A floating hose lifts the tail of a pool cleaner, and this weight holds it down. It lies in a sealed plastic case of two halves, one on each side of the middle plane, y = 0; the rim of the half on the -y side reaches through to y = 7, inside the other. Sizes in mm; x runs rearward and z up from the floor.

- Mass: at least 0.12 kg.
- Case inside, at y = 0: z 66.4 to 87.6. In front, 4.3 behind an arc through (129, 62), (143, 75), (152, 92). At the rear, an arc of radius 83.4 about (126, 136).
- The walls draw in by 0.55° toward both sides. Inside corners are 2.2, floor fillets 1.4.
- End faces: y = ±25.6 at x 160, z 83. They close by 0.15 per mm rearward and open by 0.12 per mm upward.
- Ribs in the case fill a gap of 0.2 to 0.4 and crush on the weight.
- Quantity: 50,000 a year.

The case has little room, so the weight must be dense: zinc, at 6.7 g/cm³. Die casting gives the curved outline directly, and suits 50,000 a year.

The outside follows the case with 0.2 to 0.4 mm of play, which the crush ribs take up. It has the case's own draft, so it also draws from the die to both sides of the middle plane.

A solid slug would be over 20 mm thick, and would cool slowly and shrink unevenly. So it is cored from both sides to walls of about 4.5 mm, with a web of the same thickness in the middle. About 23 cm³ of metal remains, roughly 0.15 kg, which still passes the mass asked for.

The part in build123d (millimetres):

```python
"""Ballast. A zinc slug that fills both covers, the halves of its case, cored from both sides to an even wall.

The case sits in a pocket of the cleaner's body, an upright leaf with louvres across it. The slug's outline is worked inward from the leaf's.
The near cover is the one on the -y side.
"""

import math
from functools import cache
from build123d import *

DRAFT = 1.0
CORE_DRAFT = 0.5
DECK_Z = 36
DECK_WALL = 3
TONGUE_Z = (30, 33)
WALL = 2.3
LEAF_REACH = 44
LEAF_DRAFT = 0.55
FRONT_LEG_X, FRONT_LEG_Z = -42, 42
FRONT_BAND = [(-62, FRONT_LEG_Z), (3, 158), (124, 212.5)]
NOTCH = (181.5, 155)
HORN = (226, 179)
REAR_BAND = [(218, 124), (203, 90.5), (162, 54), (130, 46), (90, 42), (50, 41)]
LOUVRES, LOUVRE_Z, LOUVRE_PITCH = 5, 62, 30
POCKET_WALL = [(129, 62), (143, 75), (152, 92)]
COVER_WALL = 2.8
COVER_FACE, COVER_FALL = (160, -28.5, 83), (0.15, -0.12)
COVER_CORNER, COVER_ROOT = 2.2, 1.4
BALLAST_WALL, BALLAST_PLAY = 4.5, 0.3


def lean(depth, angle=CORE_DRAFT):
    return depth * math.tan(math.radians(angle))


def leaf_outline():
    """The leaf's outside on the middle plane: front leg and band, top plate, horn, rear band and leg."""
    foot_z, leg_x = TONGUE_Z[0] - 4, REAR_BAND[-1][0]
    with BuildSketch() as leaf:
        with BuildLine():
            Polyline((leg_x, foot_z), (FRONT_LEG_X, foot_z), (FRONT_LEG_X, FRONT_LEG_Z), FRONT_BAND[0])
            ThreePointArc(*FRONT_BAND)
            Polyline(FRONT_BAND[-1], NOTCH, HORN)
            arc = ThreePointArc(HORN, *REAR_BAND[:2])
            for point in REAR_BAND[2:]:
                arc = TangentArc(arc @ 1, point, tangent=arc % 1)
            Line(REAR_BAND[-1], (leg_x, foot_z))
        make_face()
        for corner, radius in ((FRONT_BAND[0], 7), (FRONT_BAND[-1], 2), (HORN, 4), (NOTCH, 1), ((FRONT_LEG_X, FRONT_LEG_Z), 1), (REAR_BAND[-1], 1)):
            fillet(leaf.vertices().sort_by_distance(corner)[0], radius)
    return leaf.sketch


@cache
def bays():
    """The openings between the louvres as they are at LEAF_REACH from the middle plane; the first is the weight's pocket."""
    with BuildSketch() as sketch:
        add(leaf_outline())
        offset(amount=-WALL - lean(LEAF_REACH, LEAF_DRAFT))
        with Locations(*[(0, LOUVRE_Z + k * LOUVRE_PITCH) for k in range(LOUVRES)]):
            Rectangle(4 * HORN[0], WALL, mode=Mode.SUBTRACT)
        with BuildLine(mode=Mode.PRIVATE) as wall:
            ThreePointArc(*POCKET_WALL)
        SlotArc(wall.edges()[0], WALL - 0.2, mode=Mode.SUBTRACT)
        with Locations((0, DECK_Z - DECK_WALL / 2)):
            Rectangle(4 * HORN[0], 20, align=(Align.CENTER, Align.MAX), mode=Mode.SUBTRACT)
    return sketch.faces().sort_by_distance((COVER_FACE[0], COVER_FACE[2]))


def rounded(face, radius):
    """The outline with its corners and tips rounded."""
    return Face(face.outer_wire().offset_2d(-radius, Kind.INTERSECTION).offset_2d(radius, Kind.ARC))


def tapered(face, start, end, angle):
    """An outline (x, z) drawn at y = start and shrinking by its draft on the way to y = end."""
    flat = face if face.normal_at().Z > 0 else -face
    solid = Solid.extrude_taper(flat, (0, 0, abs(end - start)), angle)
    placed = solid.moved(Plane.XZ.location)
    return (placed if end < start else placed.mirror(Plane.XZ)).translate((0, start, 0))


def pocket_outline(inset):
    """The weight's pocket on the middle plane, so much smaller all round."""
    with BuildSketch() as sketch:
        add(bays()[0])
        offset(amount=-lean(LEAF_REACH, LEAF_DRAFT) - inset, kind=Kind.INTERSECTION)
    return sketch.sketch


def cover_plane(depth=0.0):
    """The near cover's face, which leans with the flank, or a plane so far behind it."""
    return Plane(COVER_FACE, z_dir=(COVER_FALL[0], -1, COVER_FALL[1])).offset(-depth)


def pocket_prism(inset, start, end, angle, corner=1.2):
    return tapered(rounded(pocket_outline(inset).face(), corner), start, end, angle)


@cache
def ballast_outside():
    with BuildPart() as slug:
        add(pocket_prism(COVER_WALL + BALLAST_PLAY, 0, -LEAF_REACH + 8, LEAF_DRAFT, COVER_CORNER - BALLAST_PLAY))
        split(bisect_by=cover_plane(COVER_WALL + BALLAST_PLAY), keep=Keep.BOTTOM)
        fillet(slug.faces().filter_by(GeomType.PLANE).sort_by(Axis.Y)[0].edges(), COVER_ROOT - BALLAST_PLAY)
    return slug.part


with BuildPart() as core:
    add(pocket_prism(COVER_WALL + BALLAST_PLAY + BALLAST_WALL, -LEAF_REACH + 8, -BALLAST_WALL / 2, DRAFT))
    fillet(core.faces().sort_by(Axis.Y)[-1].edges(), 0.4)
with BuildPart() as ballast:
    add(ballast_outside())
    add(core.part, mode=Mode.SUBTRACT)
    mirror(about=Plane.XZ)

result = ballast.part
```
